- Carries a knee servo's torque across the gap to the thigh of a small walking robot.
- Datum: the horn's outer face, on the knee axis.
- Horn: 22 mm across, 3.5 mm thick, with M2 threads on a 16 mm circle and a screw in its centre.
- The thigh's cheek is parallel to the horn and 2.94 mm away, with four matching holes. Screws come through it from outside.
- The shank's face lies 3.3 mm behind the datum and must not be touched. Nor must the servo's screw heads on it, 3.8 mm across and 2 mm high: they end 1.3 mm behind the datum, and the nearest two are centred 13.9 mm from the axis.
- Torque: 3.6 N m, in both directions.
- Six a year, used indoors.

The part is a ring turned from 6061 bar, 24 mm across. Its body fills the 2.94 mm gap. A 0.8 mm lip with a 22.1 mm recess reaches back over the horn, so the spacer centres itself while the thigh is brought up, and it stays 2.5 mm clear of the shank's face and 0.5 mm clear of the screw heads there.

Four 2.2 mm holes on the 16 mm circle pass the M2 screws. Each screw's share of the torque is 3,600 / (4 x 8) = 113 N, which the clamped faces help to carry. The 12 mm bore leaves the horn's centre screw free.

CAD program (CadQuery, mm):

```python
"""Knee spacer. Sits on the knee's horn and reaches across to the thigh's cheek.

z = 0 is the lip's rim and z points to the thigh; the horn's outer face, the datum, is at z = 0.8.
"""

import cadquery as cq

M2_FREE = 2.2
HORN_D = 22.0
HORN_H = 5.0
HORN_PCD = 16.0
HUB_LIP = 0.8
HUB_BORE = 12.0
HUB_RECESS = HORN_D + 0.1
SPACER_D = 24.0
NARROW = 44.45
THIGH_W = 60.325
KNEE_SPACER = (THIGH_W - NARROW) / 2 - HORN_H


def horn_pattern(depth, eye):
    """Four screw holes round an eye, which leaves the horn's centre screw free."""
    return (
        cq.Workplane("XY")
        .circle(eye / 2)
        .polarArray(HORN_PCD / 2, 45, 360, 4)
        .circle(M2_FREE / 2)
        .extrude(depth)
    )


recess = cq.Workplane("XY").circle(HUB_RECESS / 2).extrude(HUB_LIP)

spacer = (
    cq.Workplane("XY")
    .circle(SPACER_D / 2)
    .extrude(KNEE_SPACER + HUB_LIP)
    .cut(recess)
    .cut(horn_pattern(KNEE_SPACER + HUB_LIP, eye=HUB_BORE))
)

result = spacer
```
